We need 200 nuts a year to hold down the head of our glass fermenter. The nut squeezes a silicone rim between head and glass, and users turn it by hand, often with wet gloves.

Measure from the glass rim. The neck has a 67 mm bore and is 73 mm outside. Its external thread, 78 x 3 mm of metric form, lies between 9.5 and 20 mm below the rim. The head's flange is 73 mm across, and its top face is 8 mm above the rim once the seal is squeezed. From there a 44 mm tower rises, with a 50 mm thread at its top, and the nut has to pass over that.

If the exhaust blocks, 1 bar acts on the whole neck bore. The nut stays on during steam sterilising at 121 °C. It must not chip the glass thread.

Strength is the easy part. One bar on the 67 mm bore lifts the head with 0.1 × π × 33.5² = 353 N, and over 9.5 mm of engaged thread that is a shear of only 0.15 MPa. Grip, steam and the glass thread decide the rest.

PPSU stands repeated steaming and is much softer than glass, so it spares the thread. The nut is turned, and its grip is milled.

The skirt reaches 19 mm below the rim, which engages just over three turns. The roof has a 56 mm opening. That passes the head's 50 mm thread with 3 mm to spare all round, and still leaves a ring 8.5 mm wide pressing on the flange. The roof is 4.5 mm thick.

For wet gloves the outside is 90 mm, with 20 flutes 1.8 mm deep. Under each flute 4.2 mm of wall remains outside the thread.

The model, in CadQuery:

```python
"""Large nut."""

import cadquery as cq

CENTRE_THREAD = (78, 3)
NUT_FLUTES = (20, 8, 1.8)
NUT_D = 90


def flutes(d, count, cutter, depth):
    return (
        cq.Workplane("XY")
        .polarArray((d + cutter) / 2 - depth, 180 / count, 360, count)
        .circle(cutter / 2)
        .extrude(40, both=True)
    )


def open_cap(d, thread, low, ceiling, top, hole):
    """An open-topped screw cap; z = 0 is the mouth that it closes."""
    return (
        cq.Workplane("XZ")
        .polyline([
            (thread[0] / 2, low),
            (d / 2, low),
            (d / 2, top - 1),
            (d / 2 - 1, top),
            (hole / 2, top),
            (hole / 2, ceiling),
            (thread[0] / 2, ceiling),
        ])
        .close()
        .revolve(360, (0, 0, 0), (0, 1, 0))
    )


nut = (
    open_cap(NUT_D, CENTRE_THREAD, -19, 8, 12.5, 56)
    .faces("<Z")
    .edges(cq.selectors.RadiusNthSelector(-1))
    .chamfer(2)
    .cut(flutes(NUT_D, *NUT_FLUTES))
)

result = nut
```
